Fixed body of an underwater thruster: it guides the water, holds the motor and mounts to the vehicle. Heights from the outlet plane; angles anticlockwise from +x, seen from the inlet.
- Propeller: 77 across, tips at heights 24 to 30; 40 mm hub up to 49.5.
- Motor, from below: 37.4 flange to 53.3; 35.7 spigot to 56.5; three M3 bosses, tops at 58, on a 24 circle at 0°, 120°, 240°; 9.7 tube through the top; cable well at 180°, 9.5 wide, to radius 17.3 and height 63.5; its end face holds the lead's O-ring, which the duct must keep in.
- Cap: 34.8 rim at 69.2; 8.4 noses down to 60 on that circle.
- Lead: 4.8, leaving at 180°, height 59, with its 17.4 plug fitted.
- M3 frame seats (x, y, height): (-52.2, -29.4, 28.7), (-13.9, 47.9, 49.0), facing -x and 30° down; a level tangential screw at radius 44.6, 298°, height 12.5.
- 30 N axial, 0.36 N m; sea water.
- 10,000 a year.

One PC-ABS moulding replaces a bracketed assembly. The bore is narrowest at height 48, 78.4 mm, and opens toward both rims: the mould parts there, and the tips keep about 1 mm.

Three struts stand between the screw positions. Two are slim, 2.2 mm at the nose; the third is 7.6 wide and open below, with a 5 mm channel for the lead. Two pairs of ribs in it, 4.0 apart, grip the 4.8 jacket. The plug fits no hole, so it passes between the struts and the lead enters by a 5.3 mm notch in the rim.

Three cups in the pod take the cap's noses. Their 2 mm floors are clamped onto the motor's bosses. A pocket round the cable well sets the motor's angle, and two 3 mm holes let the pod flood.

The frame bosses have flat ends square to their screws. All three 3.2 mm mounting holes are drilled after moulding, as they lie across the mould's opening.

The part in build123d (millimetres):

```python
"""Duct."""

import functools
from math import cos, radians, sin, tan
from build123d import *

DRAFT, RIB_DRAFT = 0.8, 0.6
POD_WALL = 2
FLOOR = 2
DUCT_R, DUCT_LENGTH, WAIST_Z, THROAT_R = 42.5, 61, 48, 39.2
INLET_R, OUTLET_R, RIM_WALL = 41.6, 41.2, 1.3
MID_WALL_R, FOIL_DRAFT = 40.5, 0.7
POD_R, POD_FOOT_Z, SEAM_R, SEAM_Z = 20, 53.5, 17.4, 69
SLIM_STRUTS, CABLE_STRUT = (60, 300), 180
STRUT_POD_Z, STRUT_WALL_Z, STRUT_BLEND = 68, 58.8, 0.7
SLIM_NOSE, SLIM_TAPER, SLIM_TAIL_ROOT, SLIM_TAIL_DROP, SLIM_TAIL_TAPER = 2.2, 1.2, 2.5, 2.6, 15
CABLE_STRUT_WIDTH, CABLE_STRUT_EDGE = 7.6, 0.8
CHANNEL_WIDTH, CHANNEL_ROOF = 5, 1.8
GRIPS, GRIP_D, GRIP_GAP, GRIP_LEAD_IN = (26, 34), 1.6, 4, 2.5  # two pairs of ribs that pinch the lead
KEEPER, POT_PLAY = 1.2, 0.25  # the rib in front of the lead's seal, and the pod's room round the potted well
NOTCH_FROM, NOTCH_TO = 4.1, 9.4
LEAD_HOLE_Z, NOTCH_FOOT_Z = 53.1, 42.5
DECK, DECK_HOLE, DRAIN_D, DRAIN_CIRCLE_R = 2, 10.2, 3, 11
CUP_BORE, CUP_D, CUP_FLOOR_Z, CUP_TIE = 8.7, 11, 60, 8
MOUNT_SLANT, MOUNT_PLATE, MOUNT_EYE_R, MOUNT_BOSS_R, MOUNT_HOLE = 30, 2.4, 5.3, 4.3, 3.2  # clearance for M3
MOUNT_MOUTH_D, MOUNT_MOUTH_ANGLE = 4.6, 31.5  # a cored lead-in for drill and screw; the flat face round it bears
LUG_EYE, LUG_BOSS_LENGTH, LUG_BOSS_SKIRT = (-46.8, -29.4, 31.8), 6.2, 2.7
LUG_HEADING, LUG_POINT, LUG_FLANKS, LUG_BLENDS = 55.5, 23, (44, 45), (8, 25)
LUG_ROOT = [(-22, -11.5, 2), (-22, -18, 3), (-11, -38, 1), (-3.1, -38, 1)]  # corners with their radii
LUG_PLATE = 3.1
LUG_POCKET = [(4.5, 4), (-5.2, -19), (-6.3, -38), (-30, -38), (-30, 10), (4.5, 10)]
HEEL_LENGTH, HEEL_EDGE, LOBE_FROM, LOBE_TO, LOBE_R = 21.5, 1.3, -22, -32, 6
LUG_PAD_ANGLE, LUG_PAD_FROM, LUG_PAD_TO = 212, -17.2, 7.2
UPPER_EAR_EYE, UPPER_EAR_BOSS_LENGTH, UPPER_EAR_ROOT = (-7, 47.9, 53), 8, (9, 6.3)
EAR_WEB_LENGTH, EAR_WEB_THICK, EAR_WEB_DROP = 6.5, 2.2, 0.8
LOWER_EAR_ANGLE, LOWER_EAR_EYE, LOWER_EAR_R, LOWER_EAR_THICK = 298, (44.6, 12.5), 4.3, 4.2
LOWER_EAR_TOP_Z, LOWER_EAR_FOOT_Z, LOWER_EAR_EDGE = 28, 6, 1.7
PANEL_PROUD, PANEL_FOOT_Z, PANEL_TOP_WIDTH, PANEL_FOOT_WIDTH = 0.2, 23, 12, 9.6
WELL_CIRCLE_R = 12
WELLS = 3
M3_CLEAR = 3.4
FLANGE_R, FLANGE_Z = 18.7, 50.5
SPIGOT_TOP_Z = 56.5
POT_END_X = -17.3
POT_WIDTH = 7.7
POT_WALL = 0.9
POT_TOP_Z = 63.5
LEAD_D = 4.8
LEAD_END_Z = 59
GLAND_DEPTH = 2
GLAND_LIP = 0.8


def polar(r, angle, z=0):
    return Vector(r * cos(radians(angle)), r * sin(radians(angle)), z)


def lean(length, angle=DRAFT):
    return length * tan(radians(angle))


def upright(angle):
    """The plane through the centre line at that angle: x outward, y up."""
    return Plane(origin=(0, 0, 0), x_dir=polar(1, angle), z_dir=polar(1, angle - 90))


def across(angle, r=0):
    """The plane square to the radius at that angle: x anticlockwise, y up."""
    return Plane(origin=polar(r, angle), x_dir=polar(1, angle + 90), z_dir=polar(1, angle))


MOUNT_WAY = Vector(-cos(radians(MOUNT_SLANT)), 0, -sin(radians(MOUNT_SLANT)))
LUG_PLANE = Plane(origin=LUG_EYE, x_dir=(0, -1, 0), z_dir=MOUNT_WAY)
UPPER_EAR_PLANE = Plane(origin=UPPER_EAR_EYE, x_dir=(0, -1, 0), z_dir=MOUNT_WAY)
LOWER_EAR_PLANE = upright(LOWER_EAR_ANGLE).shift_origin(polar(LOWER_EAR_EYE[0], LOWER_EAR_ANGLE, LOWER_EAR_EYE[1]))
MOUNT_HOLES = [(LUG_PLANE.offset(LUG_BOSS_LENGTH), LUG_BOSS_LENGTH), (UPPER_EAR_PLANE.offset(UPPER_EAR_BOSS_LENGTH), UPPER_EAR_BOSS_LENGTH),
               (LOWER_EAR_PLANE.offset(LOWER_EAR_THICK / 2), LOWER_EAR_THICK)]
UP = (Align.CENTER, Align.CENTER, Align.MIN)


def turned(*outline):
    """A body of revolution about z from its (radius, z) corners."""
    with BuildPart() as body:
        with BuildSketch(Plane.XZ):
            Polygon(*outline, align=None)
        revolve(axis=Axis.Z)
    return body.part


def post(d, z0, z1, draft=DRAFT):
    """A round post or core pin, d across at z0, that narrows toward z1; a negative draft widens it."""
    return turned((0, z0), (d / 2, z0), (d / 2 - lean(abs(z1 - z0), draft), z1), (0, z1))


def strut_top(r):
    return STRUT_POD_Z + (STRUT_WALL_Z - STRUT_POD_Z) * (r - SEAM_R) / (THROAT_R - SEAM_R)


def strut_foot(r):
    return POD_FOOT_Z + (WAIST_Z - POD_FOOT_Z) * (r - POD_R) / (THROAT_R - POD_R)


def bell_mouth(z):
    return THROAT_R + (INLET_R - RIM_WALL - THROAT_R) * (z - WAIST_Z) / (DUCT_LENGTH - RIM_WALL / 2 - WAIST_Z)


def duct_outline(proud=0):
    """The foil's outside, rims and opening bore, and the top and foot of the pod."""
    top, low = DUCT_LENGTH - RIM_WALL / 2, RIM_WALL / 2
    waist = (DUCT_R + proud, WAIST_Z)
    with BuildPart() as outline:
        with BuildSketch(Plane.XZ):
            with BuildLine():
                TangentArc(waist, (INLET_R + proud, top), tangent=(-lean(1, FOIL_DRAFT), 1))
                ThreePointArc((INLET_R + proud, top), (INLET_R - RIM_WALL / 2, DUCT_LENGTH), (INLET_R - RIM_WALL, top))
                Polyline((INLET_R - RIM_WALL, top), (POD_R + 5, SEAM_Z), (0, SEAM_Z), (0, POD_FOOT_Z), (POD_R, POD_FOOT_Z), (THROAT_R, WAIST_Z), (OUTLET_R - RIM_WALL, low))
                ThreePointArc((OUTLET_R - RIM_WALL, low), (OUTLET_R - RIM_WALL / 2, 0), (OUTLET_R + proud, low))
                TangentArc(waist, (OUTLET_R + proud, low), tangent=(-lean(1, FOIL_DRAFT), -1))
            make_face()
        revolve(axis=Axis.Z)
    return outline.part


def lug_pad_prism():
    """The strip of wall between the waist and the lug's face."""
    with BuildPart() as prism:
        with BuildSketch(across(LUG_PAD_ANGLE, 30)):
            Polygon((LUG_PAD_FROM + lean(WAIST_Z), 0), (LUG_PAD_TO - lean(WAIST_Z), 0), (LUG_PAD_TO, WAIST_Z), (LUG_PAD_FROM, WAIST_Z), align=None)
        extrude(amount=35)
        split(bisect_by=LUG_PLANE, keep=Keep.BOTTOM)
    return prism.part


def lug_corners():
    """The corners of the lug's face, each with its radius."""
    apex = polar(MOUNT_EYE_R / sin(radians(LUG_POINT / 2)), LUG_HEADING)
    far, near = (apex - polar(length, LUG_HEADING + side * LUG_POINT / 2) for side, length in zip((-1, 1), LUG_FLANKS))
    return [(apex.X, apex.Y, MOUNT_EYE_R), (far.X, far.Y, LUG_BLENDS[0]), *LUG_ROOT, (near.X, near.Y, LUG_BLENDS[1])]


def lug():
    """A slanted plate with an eye and a boss, and a cheek with a round heel that lies against the vehicle's frame."""
    with BuildPart() as part:
        with BuildSketch() as outline:
            Polygon(*[corner[:2] for corner in lug_corners()], align=None)
            for x, y, r in lug_corners():
                fillet(outline.vertices().sort_by_distance((x, y))[0], r)
        extrude(amount=HEEL_LENGTH + 1)
        with BuildSketch(Plane.YZ) as lobe:
            Polygon((10, -1), (10, MOUNT_PLATE), (0, MOUNT_PLATE), (LOBE_FROM, HEEL_LENGTH), (LOBE_TO, HEEL_LENGTH), (LOBE_TO, -1), align=None)
            fillet([v for v in lobe.vertices() if v.Y > 0 and v.X < 5], LOBE_R)
        extrude(amount=30, both=True, mode=Mode.INTERSECT)
        fillet([edge for edge in part.edges(Select.NEW) if (edge @ 0.5).Z > 1], HEEL_EDGE)
        with BuildSketch(Plane.XY.offset(LUG_PLATE)):
            Polygon(*LUG_POCKET, align=None)
        extrude(amount=HEEL_LENGTH, mode=Mode.SUBTRACT)
        # The boss has a level underside
        for depth, r, stretch in ((MOUNT_PLATE - 0.2, MOUNT_BOSS_R, LUG_BOSS_SKIRT), (LUG_BOSS_LENGTH, MOUNT_BOSS_R - 0.15, 0.3)):
            with BuildSketch(Plane.XY.offset(depth)):
                with Locations((0, -stretch / 2)):
                    SlotCenterToCenter(stretch, 2 * r, rotation=90)
        loft(ruled=True)
    return part.part.moved(LUG_PLANE.location)


def upper_ear():
    reach, half = UPPER_EAR_ROOT
    with BuildPart() as part:
        with BuildSketch():
            with BuildLine():
                ThreePointArc(polar(MOUNT_EYE_R, 96), (-MOUNT_EYE_R, 0), polar(MOUNT_EYE_R, -96))
                Polyline(polar(MOUNT_EYE_R, -96), (reach, -half), (reach, half), polar(MOUNT_EYE_R, 96))
            make_face()
        extrude(amount=MOUNT_PLATE)
        fillet(part.edges().group_by(Axis.Z)[-1].sort_by(Axis.X)[:3], 0.7)
        Cylinder(MOUNT_BOSS_R, UPPER_EAR_BOSS_LENGTH, align=UP)
        fillet(part.edges().sort_by(Axis.Z)[-1], 0.4)
    return part.part.moved(UPPER_EAR_PLANE.location)


def upper_ear_web():
    """A level web from the upper ear's boss to the wall."""
    x, y, z = UPPER_EAR_EYE
    with BuildPart() as web:
        with BuildSketch(Plane.YZ.offset(x - 0.5)):
            with Locations((y - 1.5, z - EAR_WEB_DROP)):
                Rectangle(10, EAR_WEB_THICK, align=(Align.MAX, Align.MAX))
        extrude(amount=-EAR_WEB_LENGTH, taper=DRAFT)
    return web.part


def lower_ear():
    eye, root = Vector(*LOWER_EAR_EYE), THROAT_R
    with BuildPart() as part:
        with BuildSketch(upright(LOWER_EAR_ANGLE)):
            with BuildLine():
                nose = CenterArc(eye, LOWER_EAR_R, -75, 85)
                TangentArc(nose @ 1, (root, LOWER_EAR_TOP_Z + 2), tangent=nose % 1)
                TangentArc(nose @ 0, (root, LOWER_EAR_FOOT_Z), tangent=-(nose % 0))
                Line((root, LOWER_EAR_FOOT_Z), (root, LOWER_EAR_TOP_Z + 2))
            make_face()
        extrude(amount=LOWER_EAR_THICK / 2, both=True)
        fillet(part.edges().filter_by(GeomType.CIRCLE), LOWER_EAR_EDGE)
    return part.part


def outer_fittings():
    """Lug, ears and the pads above them, cut off in the middle of the wall."""
    with BuildPart() as pad:
        add(post(2 * DUCT_R, WAIST_Z, 0, -DRAFT))
        add(lug_pad_prism(), mode=Mode.INTERSECT)
    with BuildPart() as panel:
        with BuildSketch(across(SLIM_STRUTS[1], MID_WALL_R)):
            Polygon((-PANEL_FOOT_WIDTH / 2, PANEL_FOOT_Z), (PANEL_FOOT_WIDTH / 2, PANEL_FOOT_Z), (PANEL_TOP_WIDTH / 2, WAIST_Z - 1), (-PANEL_TOP_WIDTH / 2, WAIST_Z - 1), align=None)
        extrude(amount=5)
        add(duct_outline(PANEL_PROUD), mode=Mode.INTERSECT)
    inside = post(2 * MID_WALL_R, -10, SEAM_Z, 0)
    return [fitting - inside for fitting in (pad.part, panel.part, lug(), upper_ear() + upper_ear_web(), lower_ear())]


def mount_mouths():
    depth = (MOUNT_MOUTH_D / 2 - 0.3) / lean(1, MOUNT_MOUTH_ANGLE)
    return [turned((0, 0), (MOUNT_MOUTH_D / 2, 0), (0.3, -depth), (0, -depth)).moved(end.location) for end, _ in MOUNT_HOLES[:2]]


def slim_strut(angle):
    """A round-nosed blade that thickens toward its foot, drawn deeper than the strut."""
    with BuildPart() as strut:
        for r in (SEAM_R - 2, DUCT_R):
            nose, half = Vector(0, strut_top(r) - SLIM_NOSE / 2), SLIM_NOSE / 2
            right, left = nose + polar(half, SLIM_TAPER), nose + polar(half, 180 - SLIM_TAPER)
            with BuildSketch(across(angle, r)):
                with BuildLine():
                    ThreePointArc(right, nose + polar(half, 90), left)
                    Polyline(left, left + polar(19, 270 - SLIM_TAPER), right + polar(19, 270 + SLIM_TAPER), right)
                make_face()
        loft(ruled=True)
    return strut.part


def strut_tail(angle):
    """The trailing edge under a slim strut."""
    with BuildPart() as tail:
        for r in (FLANGE_R + 0.6, MID_WALL_R):
            with BuildSketch(across(angle, r)):
                with Locations((0, strut_foot(r) + 0.3)):
                    Trapezoid(SLIM_TAIL_ROOT, SLIM_TAIL_DROP, 90 - SLIM_TAIL_TAPER, rotation=180, align=(Align.CENTER, Align.MIN))
        loft(ruled=True)
    return tail.part


def under_struts():
    """All that lies below the struts' widest line."""
    return turned((0, -40), (200, -40), (200, WAIST_Z), (THROAT_R, WAIST_Z), (POD_R, POD_FOOT_Z), (0, POD_FOOT_Z))


def strut_bar(width, edge, below_top, r0, r1):
    """A drafted bar along the cable strut, with rounded upper edges, deeper than the strut."""
    with BuildPart() as bar:
        for r in (r0, r1):
            top = strut_top(r) - below_top
            with BuildSketch(across(CABLE_STRUT, r)) as section:
                Polygon((-width / 2 - lean(20), top - 20), (width / 2 + lean(20), top - 20), (width / 2, top), (-width / 2, top), align=None)
                fillet(section.vertices().group_by(Axis.Y)[-1], edge)
        loft(ruled=True)
    return bar.part


def pod():
    """The pod's outside, with its curve carried on past foot and seam."""
    with BuildPart() as body:
        with BuildSketch(Plane.XZ):
            with BuildLine():
                side = TangentArc((POD_R, POD_FOOT_Z), (SEAM_R, SEAM_Z), tangent=(-lean(1, FOIL_DRAFT), 1), mode=Mode.PRIVATE)
                low, high = (side.arc_center + (end - side.arc_center).rotate(Axis.Z, turn) for end, turn in ((side @ 0, -15), (side @ 1, 5)))
                ThreePointArc(low, side @ 0.5, high)
                Polyline(high, (0, high.Y), (0, low.Y), low)
            make_face()
        revolve(axis=Axis.Z)
    return body.part


def grip_rib(r):
    """An upright rib in the lead's channel: its full size lies at the lead's height, and its foot is a lead-in."""
    foot, lead, top = strut_foot(r) - 0.3, strut_foot(r) + LEAD_D + 1, strut_top(r)
    knee = foot + GRIP_LEAD_IN
    return turned((0, foot), (0.1, foot), (GRIP_D / 2 - lean(lead - knee, RIB_DRAFT), knee), (GRIP_D / 2 + lean(top - lead, RIB_DRAFT), top), (0, top))


@functools.cache
def pod_room():
    """The inside of the pod round its three screw cups, the pocket that clocks the motor by its well, and the lead's channel."""
    with BuildPart() as room:
        with BuildSketch(Plane.XZ):
            with BuildLine():
                wall = TangentArc((POD_R - POD_WALL, POD_FOOT_Z), (SEAM_R - POD_WALL + 0.5, SEAM_Z - DECK), tangent=(-lean(1), 1))
                Polyline(wall @ 1, (0, SEAM_Z - DECK), (0, POD_FOOT_Z), wall @ 0)
            make_face()
        revolve(axis=Axis.Z)
        with PolarLocations(WELL_CIRCLE_R, WELLS):
            add(post(CUP_D, CUP_FLOOR_Z - DECK, SEAM_Z, -DRAFT), mode=Mode.SUBTRACT)
        with BuildSketch(Plane.XY.offset(CUP_FLOOR_Z - DECK)):
            with PolarLocations(WELL_CIRCLE_R + 4, WELLS):
                Rectangle(8, CUP_TIE)
        extrude(amount=SEAM_Z - CUP_FLOOR_Z, taper=-DRAFT, mode=Mode.SUBTRACT)
        channel = strut_bar(CHANNEL_WIDTH, CHANNEL_WIDTH / 2 - 0.4, CHANNEL_ROOF, SEAM_R - 2.5, THROAT_R - 0.2)
        add((channel - under_struts()).split(Plane.XY.offset(SEAM_Z - DECK - 0.5), Keep.BOTTOM))
        with BuildSketch(Plane.XY.offset(LEAD_END_Z + LEAD_D / 2 + 0.1)):
            with Locations((POT_END_X - POT_PLAY - KEEPER / 2, 0)):
                Rectangle(KEEPER, CABLE_STRUT_WIDTH)
        extrude(amount=SEAM_Z - SPIGOT_TOP_Z, taper=-DRAFT, mode=Mode.SUBTRACT)
        add(pot_block(-POT_PLAY, POT_TOP_Z + 2 * POT_PLAY, POD_FOOT_Z))
        for r in GRIPS:
            with Locations(*[polar(r, CABLE_STRUT) + Vector(0, side * (GRIP_GAP + GRIP_D) / 2) for side in (-1, 1)]):
                add(grip_rib(r), mode=Mode.SUBTRACT)
    return room.part


def lead_slot(length=8):
    """The hooked slot by which the lead drops past the rim and rises into its strut, with half a millimetre to spare all the way."""
    half, turn = CHANNEL_WIDTH / 2 + 0.2, NOTCH_FOOT_Z + NOTCH_TO - NOTCH_FROM
    with BuildPart() as slot:
        with BuildSketch(across(CABLE_STRUT, THROAT_R - 2)) as hook:
            with BuildLine():
                ThreePointArc((half, LEAD_HOLE_Z), (0, LEAD_HOLE_Z + half), (-half, LEAD_HOLE_Z))
                Polyline((-half, LEAD_HOLE_Z), (-half, turn), (-NOTCH_FROM, turn), (-NOTCH_FROM, DUCT_LENGTH + 2),
                         (-NOTCH_TO - 0.2, DUCT_LENGTH + 2), (-NOTCH_TO, NOTCH_FOOT_Z), (half, NOTCH_FOOT_Z), (half, LEAD_HOLE_Z))
            make_face()
            fillet(hook.vertices().group_by(Axis.Y)[0], 2.5)
        extrude(amount=length)
    return slot.part


def cup_bores():
    with BuildPart() as bores:
        with PolarLocations(WELL_CIRCLE_R, WELLS):
            add(post(CUP_BORE, CUP_FLOOR_Z, SEAM_Z, -DRAFT))
    return bores.part


@functools.cache
def duct_moulding():
    """The duct before its three mounting holes are drilled."""
    with BuildPart() as duct:
        add([pod(), turned((bell_mouth(-1), -1), (DUCT_R + 3, -1), (DUCT_R + 3, SEAM_Z), (bell_mouth(SEAM_Z), SEAM_Z))])
        for strut in (strut_bar(CABLE_STRUT_WIDTH, CABLE_STRUT_EDGE, 0, SEAM_R - 2, DUCT_R), *map(slim_strut, SLIM_STRUTS)):
            add(strut)
            fillet(duct.edges(Select.NEW), STRUT_BLEND)
        add(duct_outline(), mode=Mode.INTERSECT)
        for angle in SLIM_STRUTS:
            add(strut_tail(angle))
        for fitting in outer_fittings():
            add(fitting)
        add(mount_mouths(), mode=Mode.SUBTRACT)
        add(pod_room(), mode=Mode.SUBTRACT)
        add(lead_slot(), mode=Mode.SUBTRACT)
        add(cup_bores(), mode=Mode.SUBTRACT)
        with BuildSketch(Plane.XY.offset(CUP_FLOOR_Z)):
            with PolarLocations(WELL_CIRCLE_R, WELLS):
                Circle(M3_CLEAR / 2)
        with BuildSketch(Plane.XY.offset(SEAM_Z)):
            Circle(DECK_HOLE / 2)
            with Locations(*[polar(DRAIN_CIRCLE_R, angle) for angle in SLIM_STRUTS]):
                Circle(DRAIN_D / 2)
        extrude(amount=-DECK, mode=Mode.SUBTRACT)
    return duct.part


FLOOR_Z = FLANGE_Z + FLOOR


def pot_block(wall, top=POT_TOP_Z, foot=FLOOR_Z):
    """The well in which the lead ends: its outside, with a wall its inside, with a negative one its room in the pod."""
    end = POT_END_X + (GLAND_DEPTH + GLAND_LIP if wall > 0 else wall)
    with BuildPart() as block:
        with BuildSketch(Plane.XY.offset(top)):
            with Locations((end / 2, 0)):
                RectangleRounded(-end, POT_WIDTH + 2 * (POT_WALL - wall), 1.5 - wall)
        extrude(amount=foot - top, taper=RIB_DRAFT if wall > 0 else -RIB_DRAFT)
    return block.part


with BuildPart() as duct:
    add(duct_moulding())
    for entry, length in MOUNT_HOLES:
        with BuildSketch(entry):
            Circle(MOUNT_HOLE / 2)
        extrude(amount=-length, mode=Mode.SUBTRACT)

result = duct.part
```
